The lower half of a folding propeller's hub: it takes the drive from the shaft and gives two blades their hinges.

Heights are from the motor's axis. The shaft ends at z 10.2; its top 3.6 mm is 1.8 mm in diameter and knurled. Round it stands a fixed cap with a 5.6 mm bore and its top at z 9.8; inside that bore, stay above z 6.1. The blades hinge 6 mm to each side of the shaft. Their roots are 2.55 mm thick, 6.2 mm round, with 2.35 mm holes. An upper plate closes the hub: underside at z 14.8, central boss ending at z 13.8, and 2.3 mm sockets 0.5 mm deep over the hinges. One central 1.4 x 4 mm screw holds it, head seat at z 14.9.

At 9,300 rpm each blade pulls outward with about 14 N, and the hub carries 6.4 mN m. Collisions are normal. Yearly need: 400,000.

Blade pull and knocks both end in the hinge pins, so the pins are moulded in one with the plate, in tough PA6.

Each pin is 2.2 mm thick and reaches z 15.15, inside the upper plate's socket, so it is held at both ends. Even without that help, 14 N at 1.35 mm above the plate gives 19 N mm, or about 18 MPa at the pin's foot.

The plate is 1.1 mm thick with its top at z 12.1. That leaves 2.7 mm for a 2.55 mm root: 0.15 mm of play, so the blades swing freely. Its underside at z 11 clears the fixed cap by 1.2 mm.

A 4.4 mm stem goes down through the cap's bore to z 6.6 and uses the whole knurled length. Its bore is 1.78 mm, a light press. Above the shaft, a 3.4 mm post with a 1.1 mm pilot hole takes the screw and seats the upper boss.

CAD program (build123d, mm):

```python
"""Hub base."""

import math
from build123d import *

RIB = 1.1
DRAFT = 1
SMALL, LARGE = 1.4, 1.7  # tapping screws
PILOT = {SMALL: 1.1, LARGE: 1.35}
BOSS = {SMALL: 3.2, LARGE: 3.8}
SHAFT_TOP = 10.2
SHAFT_END = 1.8
GRIP = 0.02  # the bore is this much under the shaft's 1.8 mm end; the knurl's own height adds to the grip
HUB_L = 21.4
HUB_W = 9
HUB_R = 4
HUB_STEM = 4.4
HUB_LOW, HUB_PLATE, HUB_TOP = 6.6, (11, 12.1, 14.8), 16
HUB_SEAT = HUB_TOP - 1.1
HINGE_X, HINGE_D = 6, 2.2


def tan(degrees):
    return math.tan(math.radians(degrees))


def oblong(x0, x1, y0, y1, r=0):
    (x0, x1), (y0, y1) = sorted((x0, x1)), sorted((y0, y1))
    return [(x0, y0, r), (x1, y0, r), (x1, y1, r), (x0, y1, r)]


def outline(corners, z=0, inset=0):
    """A closed wire through corners (x, y, radius), set in by inset."""
    spots = [Vector(c[0], c[1], z) for c in corners]
    hand = math.copysign(1, sum(a.cross(b).Z for a, b in zip(spots, spots[1:] + spots[:1])))
    runs = []
    for k, corner in enumerate(corners):
        come, go = (spots[k] - spots[k - 1]).normalized(), (spots[(k + 1) % len(spots)] - spots[k]).normalized()
        tip = spots[k] + Vector(0, 0, hand).cross(come + go) * (inset / (1 + come.dot(go)))
        if len(corner) > 2 and corner[2]:
            r, half = max(corner[2] - inset * hand * math.copysign(1, come.cross(go).Z), 0.2), math.acos(come.dot(go)) / 2
            runs.append((tip - come * r * math.tan(half), tip + (go - come).normalized() * r * (1 / math.cos(half) - 1), tip + go * r * math.tan(half)))
        else:
            runs.append((tip,))
    edges = []
    for run, after in zip(runs, runs[1:] + runs[:1]):
        if len(run) > 1:
            edges.append(Edge.make_three_point_arc(*run))
        edges.append(Edge.make_line(run[-1], after[0]))
    return Wire(edges)


def tiers(corners, *levels):
    """A ruled solid through the outline at each level (z, inset)."""
    return Solid.make_loft([outline(corners, z, inset) for z, inset in levels], ruled=True)


def prism(corners, z0, z1, lean=DRAFT, inset=0):
    """The outline at z0, narrowing toward z1."""
    return tiers(corners, (z0, inset), (z1, inset + abs(z1 - z0) * tan(lean)))


def peg(d, z0, z1, lean=DRAFT):
    """A round of diameter d at z0, narrowing toward z1."""
    seat = Plane((0, 0, z0), z_dir=(0, 0, z1 - z0), x_dir=(1, 0, 0))
    if not lean:
        return Solid.make_cylinder(d / 2, abs(z1 - z0), seat)
    return Solid.make_cone(d / 2, d / 2 - abs(z1 - z0) * tan(lean), abs(z1 - z0), seat)


class Pad(BasePartObject):
    """A drafted extrusion: a wall, rib or pad, or a pocket when subtracted."""

    def __init__(self, corners, z0, z1, lean=DRAFT, inset=0, mode=Mode.ADD):
        super().__init__(prism(corners, z0, z1, lean, inset), mode=mode)


class Boss(BasePartObject):
    """A drafted round post."""

    def __init__(self, d, z0, z1, lean=DRAFT):
        super().__init__(peg(d, z0, z1, lean))


class Bore(BasePartObject):
    """A cored hole from its mouth at z0, with a lead-in."""

    def __init__(self, d, z0, z1, lean=0, lead=0, mode=Mode.SUBTRACT):
        way, foot = math.copysign(1, z1 - z0), d / 2 - abs(z1 - z0) * tan(lean)
        mouth = [(d / 2 + lead, z0), (d / 2, z0 + way * lead)] if lead else [(d / 2, z0)]
        super().__init__(turned([(0, z0), *mouth, (foot, z1), (0, z1)]), mode=mode)


def turned(profile):
    return Solid.revolve(Plane.XZ * Face(outline(profile)), 360, Axis.Z)


HUB_OUTLINE = oblong(-HUB_L / 2, HUB_L / 2, -HUB_W / 2, HUB_W / 2, HUB_R)
HUB_JOINT = HUB_SEAT - RIB  # where the upper plate's boss sits on the post

with BuildPart() as hub:
    Pad(HUB_OUTLINE, HUB_PLATE[1], HUB_PLATE[0], 3)
    Boss(HUB_STEM, HUB_PLATE[0], HUB_LOW)
    Boss(BOSS[SMALL] + 0.2, HUB_PLATE[1], HUB_JOINT)
    with GridLocations(2 * HINGE_X, 0, 2, 1):
        Boss(HINGE_D, HUB_PLATE[1], HUB_PLATE[2] + 0.35, 0)
    Bore(SHAFT_END - GRIP, HUB_LOW, SHAFT_TOP, lead=0.3)
    Bore(PILOT[SMALL], HUB_JOINT, SHAFT_TOP, lead=0.2)

result = hub.part
```
